This is the foot of a bench-mounted robot arm: it carries the first rotating joint 37 mm above the bench and lets in the arm's cable; 600 are needed a year. With the bench face as z = 0 and the cable entering at 0°, the bench offers M8 threads at 45°, 135°, 225° and 315° (low heads 13 mm across) and 8 mm dowels at 90° and 270°, all on a 132 mm circle, while the joint lands at z = 37 with an 89.86 mm spigot 6 mm long, a 120 mm face, ten M4 screws reaching in 7.2 mm on a 102 mm circle at 15, 45, 75, 105, 150, 195, 225, 255, 285 and 345°, and a radial M3 locating screw at 90°, 4.2 mm below the face. It needs an M12 cable gland and an M4 earth point, must stay inside a 190 mm circle, keep out dust and splashes, and take a tilting moment of 300 Nm at a hard stop.

The part is a cup with a flange, and 600 a year pay for a gravity die, so I cast it in A356-T6 and machine the seats. The neck is 118 mm across at the top. Around the 90 mm bore that leaves a 14 mm wall, enough for M4 threads 8.5 mm deep.

The neck flares with a 13 mm radius into a flange that slopes 10° to a 170 mm rim. The bolt seats are milled at 7 mm. At 300 Nm, tilting straight over one screw, that M8 sees 300,000 / (2 × 66) = 2.3 kN.

The underside is relieved by 1.5 mm inside a 108 mm circle, so the foot stands on its outer ring and does not rock. A closed 4.5 mm floor keeps the bench's dirt out, and the dowel holes are blind. The gland gets a milled flat at z = 19. A cast boss inside carries the earth screw on a bare face. Core walls have 2° of draft, the neck 1°.

The part in build123d (millimetres):

```python
"""Base plate."""

import math
from types import SimpleNamespace
from build123d import *

SHOULDER_HEIGHT = 107
LARGE = SimpleNamespace(
    name="Large", barrel=62, seam=60, port=76, face=-70, end=-61.5, arch=28, arch_foot=22, rim=48, top=85, crown=5, blend=4,
    wall=3.8, spigot=45, play=0.14, skirt=56.5, slide_r=57.9,
    bolt=4, bolt_r=51, bolt_length=12, flange=4, twist=11, lock_length=20,  # keyhole coupling, 10 x M4 in two groups
    bolt_at=[60, *range(105, 225, 30), *range(255, 405, 30)], tapped_at=[60, *range(15, 360, 30)],  # the screw at 60 lets it fit one way only
    gear=-60, gear_r=55, gear_length=34, hat=3, spline=10, spline_r=42.5, mesh_r=31.5, race_r=44,  # size 25
    gear_bolts=12, gear_bolt_r=51, gear_bolt_length=30, out_bolts=12, out_bolt_r=38.5, out_bolt_length=25, sunk=9.5,
    stator_r=38, gap_r=25.5, stack=26, winding=4, plate_r=45, seal=(30, 37, 4), nose_seal=(24, 32, 4), bearing=(25, 37, 7),
    cam_d=28, rotor_d=32, hub_d=24, shaft_bore=21, tube_d=19, tube_bore=16, bush_d=18, floor=25, post=18, cap_post=25, post_r=53, dowel=40,
    pin_r=43, pin_seat=10, wheel=2, clip=(23.9, 1.2), track_r=24, code_r=21, lead_d=16, lead_r=47, lead_bore=7, notch=10, pocket=36, plug_r=29,
    hollows=[(68, 124), (146, 168), (188, 226), (254, 292)], guard=46, grommet_r=49.5, eye=14, mouth=10, passage=10, grommet_turn=0, bundle=3.6,
    friction_r=18, pressure_ring=1, shim_d=35, wave=2.5, wave_free=4.2, wave_strip=0.65, wave_force=200, grease_r=24, stretch=0.95,
)
SMALL = SimpleNamespace(
    name="Small", barrel=40, seam=38, port=48.65, face=-46, end=-39, arch=20, arch_foot=14, rim=32, top=61, crown=4, blend=3,
    wall=3.4, spigot=26.5, play=0.06, skirt=35.2, slide_r=36.3,
    bolt=3, bolt_r=30.5, bolt_length=10, flange=3, twist=15, lock_length=16,  # keyhole coupling, 8 x M3 in two groups
    bolt_at=[*range(36, 144, 36), 152, *range(216, 360, 36)], tapped_at=None,  # the screw at 152 lets it fit one way only
    gear=-38.5, gear_r=35, gear_length=23.5, hat=2.5, spline=6, spline_r=25, mesh_r=18, race_r=26.5,  # size 14
    gear_bolts=8, gear_bolt_r=32, gear_bolt_length=22, out_bolts=8, out_bolt_r=22, out_bolt_length=20, sunk=3.5,
    stator_r=25, gap_r=15, stack=13, winding=3, plate_r=28.5, seal=(18, 24, 3), nose_seal=(14, 20, 3), bearing=(15, 24, 5),
    cam_d=17, rotor_d=20, hub_d=14, shaft_bore=11.5, tube_d=10.5, tube_bore=8.5, bush_d=10, floor=14, post=15, cap_post=15, post_r=32, dowel=35,
    pin_r=29.5, pin_seat=6, wheel=1.5, clip=(14.3, 1), track_r=17, code_r=13, lead_d=12, lead_r=32, lead_bore=4, notch=7, pocket=25, plug_r=20,
    hollows=[(73, 119), (193, 223), (257, 287)], guard=41, grommet_r=30, eye=10, mouth=7, passage=9, grommet_turn=180, bundle=2.4,
    friction_r=13, pressure_ring=0.6, shim_d=21, wave=1.2, wave_free=2.6, wave_strip=0.28, wave_force=55, grease_r=15, stretch=0.75,
)
LIP = 1.2
SPIGOT_LENGTH = 6
LOCK_DEPTH = 4.2
LEAD_IN = 0.4
PLAY = 0.04
CORE_DRAFT = 2
STOCK = 1.2
SPOT = 1.1
CARRIER = 3
BOARD_GAP = 6
PIN_SUNK = 1
WHEEL_LIFT = 2.5
PRELOAD = 0.7
LINING = 0.5
SHIM = 0.2
READER_HEIGHT = 3.2
READER_SUNK = 1
DISC_RIM = 3.5
PITCH = {2: 0.4, 3: 0.5, 4: 0.7, 6: 1, 8: 1.25}
for m in (LARGE, SMALL):
    m.nose = m.face - SPIGOT_LENGTH
    m.front_bearing = m.gear - m.bearing[2]
    m.seal_floor = m.front_bearing - PRELOAD - m.nose_seal[2]
    m.shoulder = m.gear + m.gear_length
    m.ring = m.gear + m.spline + 1  # front of the output bearing's outer ring
    m.stack_from = m.shoulder + 2.5 + m.winding
    m.stack_to = m.stack_from + m.stack
    m.rear = m.stack_to + m.winding + 1  # rear wall of the motor room
    m.rear_bearing = m.floor - 1.5 - m.bearing[2]
    m.inner_ring_r = round(m.bearing[0] / 2 + 0.16 * (m.bearing[1] - m.bearing[0]), 2)
    m.recess = m.end + 1.7 - m.face - LIP  # takes the whole slide ring, to let a spanner at the coupling
    m.seat_d = m.bearing[1] + PLAY / 2
    m.wheel_z = m.floor + WHEEL_LIFT
    m.pin_z = m.floor - PIN_SUNK  # mouth of the brake pin's guide
    m.wheel_r = m.pin_r - 2
    m.pressure_z = m.wheel_z + m.wheel + LINING
    m.clip_z = m.pressure_z + m.pressure_ring + SHIM + m.wave
    m.carrier = m.floor + m.post
    m.board = m.carrier + CARRIER + BOARD_GAP
    m.disc_top = m.carrier + READER_SUNK - READER_HEIGHT - 0.7
    m.disc_r = m.track_r + DISC_RIM
    m.lead_seat = m.lead_d + 1.5
    m.hub = m.clip_z + 2 * m.clip[1]  # the shoulder that the code disc stops on
    m.tube_end = m.board - 2.5
    m.room = m.barrel - m.wall
    m.board_r = m.post_r + 3.9
    m.guard_r = m.wheel_r + 4.5
    m.tapped = m.bolt_length - m.flange + 0.5
BASE_D, BASE_RIM, BASE_EDGE, BASE_SLOPE, BASE_FLARE, BASE_NECK = 170, 7, 3, 10, 13, 59
BASE_PCD, BASE_HOLE, BASE_DOWEL, BASE_SPOT, BASE_SEAT = 132, 8.5, 8, 13.5, 7  # four M8 on a 132 circle, two 8 mm dowels
BASE_HEIGHT = SHOULDER_HEIGHT + LARGE.face
BASE_FLOOR, BASE_RELIEF, BASE_RELIEF_R, BASE_CORNER = 6, 1.5, 54, 4
GLAND_Z, GLAND_X, GLAND_SLOT, GLAND_FLOOR = 19, 58, 28, 9.5
EARTH_R = 35
EARTH_AT = 90
EARTH_Z = 14
EARTH_BOSS = 11
EARTH_SPOT = 14
FLIP = Rot(180, 0, 0)


def tan(degrees):
    return math.tan(math.radians(degrees))


def polar(r, degrees, z=0.0):
    return Vector(r * math.cos(math.radians(degrees)), r * math.sin(math.radians(degrees)), z)


def spread(count, start=None):
    """Evenly spaced angles, by default half a step off X."""
    return [(180 / count if start is None else start) + 360 * k / count for k in range(count)]


def turned(profile):
    """The solid of an (r, z) profile, revolved about Z."""
    with BuildPart(mode=Mode.PRIVATE) as part:
        with BuildSketch(Plane.XZ):
            with BuildLine():
                Polyline(*profile, close=True)
            make_face()
        revolve(axis=Axis.Z)
    return part.part


def holes(d, depth, places):
    """Holes that run down the Z of each place."""
    hole = Solid.make_cylinder(d / 2, depth, Plane.XY.offset(-depth))
    return [hole.moved(place if isinstance(place, Location) else Location(place)) for place in places]


def drilled_depth(d, depth):
    return depth + 2 * PITCH[d]


def tapped(d, depth, places):
    """Blind threads with the core hole and drill point beyond them."""
    core, floor = (d - PITCH[d]) / 2, -drilled_depth(d, depth)
    hole = turned([(0, 0), (d / 2, 0), (d / 2, -depth), (core, -depth), (core, floor), (0, floor - core * tan(20))])
    return [hole.moved(place if isinstance(place, Location) else Location(place)) for place in places]


def countersunk(d, hole_d, depth, places):
    """Holes for ISO 10642 heads whose top lies at each place."""
    head = 1.12 * d
    hole = turned([(0, 1), (head + 1, 1), (hole_d / 2, hole_d / 2 - head), (hole_d / 2, -depth), (0, -depth)])
    return [hole.moved(place if isinstance(place, Location) else Location(place)) for place in places]


def radial(r, degrees, z):
    """A place on a cylinder, with Z pointing outward."""
    return Plane(polar(r, degrees, z), x_dir=(0, 0, 1), z_dir=polar(1, degrees)).location


def lock_place(m, outer=None):
    return radial((outer or m.seam) - 0.2, 0, -LOCK_DEPTH)


def mouth_holes(m, place, angles=None, outer=None):
    """The threads of a coupling's female side: the screw ring and the radial alignment screw."""
    return [*tapped(m.bolt, m.tapped, [place * Pos(polar(m.bolt_r, a)) for a in angles or m.bolt_at]),
            *countersunk(3, 3, m.seam - m.spigot + 1, [place * lock_place(m, outer)])]


def mouth_bore(m):
    return turned([(0, 0), (m.spigot + LEAD_IN, 0), (m.spigot, -LEAD_IN), (m.spigot, -SPIGOT_LENGTH - 1), (0, -SPIGOT_LENGTH - 1)])


BASE_MOUTH = Pos(0, 0, BASE_HEIGHT) * Rot(0, 0, 90)
EARTH = Rot(0, 0, EARTH_AT) * Pos(EARTH_R, 0, EARTH_Z)
BASE_BOLTS = [polar(BASE_PCD / 2, a, BASE_SEAT) for a in spread(4)]


def base_casting(stock=0.0):
    """A cup whose neck flares into a sloping flange. It stands on its outer ring; the floor shuts the arm from below."""
    rim, room, top = BASE_D / 2, LARGE.spigot - STOCK, BASE_HEIGHT + stock
    edge, root = (rim, BASE_RIM), (BASE_NECK + 25 * tan(1), BASE_RIM + (rim - BASE_NECK) * tan(BASE_SLOPE))
    corner = (room - (BASE_HEIGHT - BASE_FLOOR) * tan(CORE_DRAFT), BASE_FLOOR)
    with BuildPart(mode=Mode.PRIVATE) as part:
        with BuildSketch(Plane.XZ) as section:
            Polygon((0, BASE_RELIEF), (BASE_RELIEF_R - BASE_RELIEF, BASE_RELIEF), (BASE_RELIEF_R + stock, -stock), (rim + (BASE_RIM + stock) * tan(CORE_DRAFT), -stock), edge, root,
                    (BASE_NECK - stock * tan(1), top), (room + stock * tan(CORE_DRAFT), top), corner, (0, BASE_FLOOR), align=None)
            for at, radius in ((edge, BASE_EDGE), (root, BASE_FLARE), (corner, BASE_CORNER)):
                fillet(section.vertices().sort_by_distance(at)[0], radius)
        revolve(axis=Axis.Z)
        with BuildSketch(Plane(EARTH * Pos(0, 0, SPOT))):  # boss of the earth screw
            SlotCenterPoint((EARTH_BOSS / 2, 0), (0, 0), EARTH_BOSS)
        extrude(amount=BASE_FLOOR - EARTH_Z - SPOT - 1, taper=-CORE_DRAFT)
    return part.part


def gland_seat():
    with BuildSketch(Plane.XY.offset(GLAND_FLOOR), mode=Mode.PRIVATE) as sketch:
        with Locations((GLAND_X + 16, 0)):
            RectangleRounded(32, GLAND_SLOT, 4.5)
    return sketch.sketch


with BuildPart() as part:
    add(base_casting())
    add(mouth_bore(LARGE).moved(BASE_MOUTH), mode=Mode.SUBTRACT)
    add(mouth_holes(LARGE, BASE_MOUTH, outer=BASE_NECK), mode=Mode.SUBTRACT)
    add(holes(BASE_SPOT, BASE_HEIGHT, [Pos(p) * FLIP for p in BASE_BOLTS]), mode=Mode.SUBTRACT)
    add(holes(BASE_HOLE, BASE_SEAT, BASE_BOLTS), mode=Mode.SUBTRACT)
    for size, depth in ((BASE_DOWEL, BASE_SEAT - 0.5), (BASE_DOWEL - 0.2, BASE_SEAT)):  # blind, from below
        add(holes(size, depth, [Pos(polar(BASE_PCD / 2, a)) * FLIP for a in spread(2)]), mode=Mode.SUBTRACT)
    add(holes(EARTH_SPOT, 2 * SPOT, [EARTH * FLIP]), mode=Mode.SUBTRACT)
    add(tapped(4, 6.5, [EARTH]), mode=Mode.SUBTRACT)  # M4 of the earth screw, on a face left bare
    extrude(gland_seat(), amount=BASE_HEIGHT, mode=Mode.SUBTRACT)
    add(holes(12, 10, [radial(GLAND_X, 0, GLAND_Z)]), mode=Mode.SUBTRACT)
    add(holes(10.5, 18, [radial(GLAND_X, 0, GLAND_Z)]), mode=Mode.SUBTRACT)

result = part.part
```
